This is the frame round one lens of a folding magnifier whose two lens frames swing past each other. 400 a year.

Datum: lens centre, Z pointing away from the other frame, angles from the closing screw.

- Hold a glass lens 38.8 mm over its 120 degree V edge, and let an optician change it without heat.
- Hinge foot and handle saddle an outside diameter of 40 mm and hook over the face at Z = +1.75.
- The other frame's face passes at Z = -1.95. It first meets this one between -64 and -119 degrees, sometimes pressed out of line.
- Two closing barrels, 3 mm across and 3 mm long, lie along the tangent at 0 degrees, axes 21.3 mm from the centre, ends 1.5 mm apart.
- At -19 degrees a 3.3 mm hinge eye turns on an axis 21.65 mm out. It reaches up to Z = +0.15 and must not rub.
- Spring back after every lens change.

The lens has to come out cold, so the rim is a split band that a screw draws tight. Barrels and hinge are silver-soldered to it. Hard-drawn stainless 304 keeps its spring through that heat, where nickel silver would go soft.

It is turned from tube, 40 mm outside and 38 mm in the bore, 3.5 mm wide. That fills the space from the hooks to 0.2 mm short of the other frame. The 120 degree groove is 0.4 mm deep and leaves 0.6 mm of metal. The 1.5 mm split stays open when tight, so the screw pulls on the glass.

The barrels sit in a hollow 0.2 mm deep, which gives the solder a seat and still leaves 0.4 mm over the groove. At the hinge a hollow 0.15 mm deep clears the eye, which would otherwise touch the band. A 0.4 mm bevel over 55 degrees guides the other frame past. Seat, split, relief and bevel are milled.

The model, in OpenSCAD:

```openscad
// Rim. Split band with a V groove for the lens; the split lies on +X, and -Z faces the other rim.

$fn = 96;
RIM_FN = 360;  // for the large radii

eps = 0.01;
EDGE = 0.1;  // broken edges
RIM_D = 40;
RIM_BORE = 38;
RIM_W = 3.5;
RIM_GAP = 0.2;
LENS_D = 38.8;
BEVEL = 120;
SPLIT_W = 1.5;  // the split stays open, so that the screw pulls on the lens
SPLIT_TURN = 19;  // its angle from the pivot
CLOSER_D = 3;
CLOSER_SEAT = 0.2;  // their solder seat
RELIEF = 0.15;  // the hollow that clears the eye and its dog
LEAD_IN = 0.4;  // bevel where the rims meet in folding, in degrees from the pivot
LEAD_FROM = 45;
LEAD_ARC = 55;
JOINT_Z = 1.2;
DOG_H = 0.8;
RIM_R = RIM_D / 2;
RIM_Z = (RIM_W + RIM_GAP) / 2;
FLANK = tan(BEVEL / 2);
CLOSER_R = RIM_R + CLOSER_D / 2 - CLOSER_SEAT;

groove = (LENS_D - RIM_BORE) / 2 * FLANK;
section = [
    [LENS_D / 2, 0],
    [RIM_BORE / 2, groove],
    [RIM_BORE / 2, RIM_W / 2 - EDGE],
    [RIM_BORE / 2 + EDGE, RIM_W / 2],
    [RIM_R - EDGE, RIM_W / 2],
    [RIM_R, RIM_W / 2 - EDGE],
    [RIM_R, -RIM_W / 2 + EDGE],
    [RIM_R - EDGE, -RIM_W / 2],
    [RIM_BORE / 2 + EDGE, -RIM_W / 2],
    [RIM_BORE / 2, -RIM_W / 2 + EDGE],
    [RIM_BORE / 2, -groove],
];

module rim() {
    rotate_extrude($fn = RIM_FN) polygon(section);
}

module split() {
    translate([RIM_R, 0, 0]) cube([RIM_W, SPLIT_W, RIM_W + 2 * eps], center = true);
}

module closer() {
    translate([CLOSER_R, 0, 0])
        rotate([90, 0, 0])
            cylinder(d = CLOSER_D, h = RIM_R, center = true);
}

// round-ended hollow, open towards -Z
module relief() {
    rotate([0, 0, -SPLIT_TURN])
        translate([RIM_R + CLOSER_D / 2 - RELIEF, 0, JOINT_Z + DOG_H - RIM_Z])
            rotate_extrude() {
                intersection() {
                    circle(d = CLOSER_D);
                    translate([0, -CLOSER_D / 2]) square([CLOSER_D, CLOSER_D]);
                }
                translate([0, -RIM_W]) square([CLOSER_D / 2, RIM_W]);
            }
}

module lead_in() {
    rotate([0, 0, -SPLIT_TURN - LEAD_FROM - LEAD_ARC])
        rotate_extrude(angle = LEAD_ARC, $fn = RIM_FN)
            polygon([
                [RIM_R - LEAD_IN - eps, -RIM_W / 2 - eps],
                [RIM_R + eps, -RIM_W / 2 - eps],
                [RIM_R + eps, -RIM_W / 2 + LEAD_IN + eps],
            ]);
}

difference() {
    rim();
    split();
    closer();
    relief();
    lead_in();
}
```
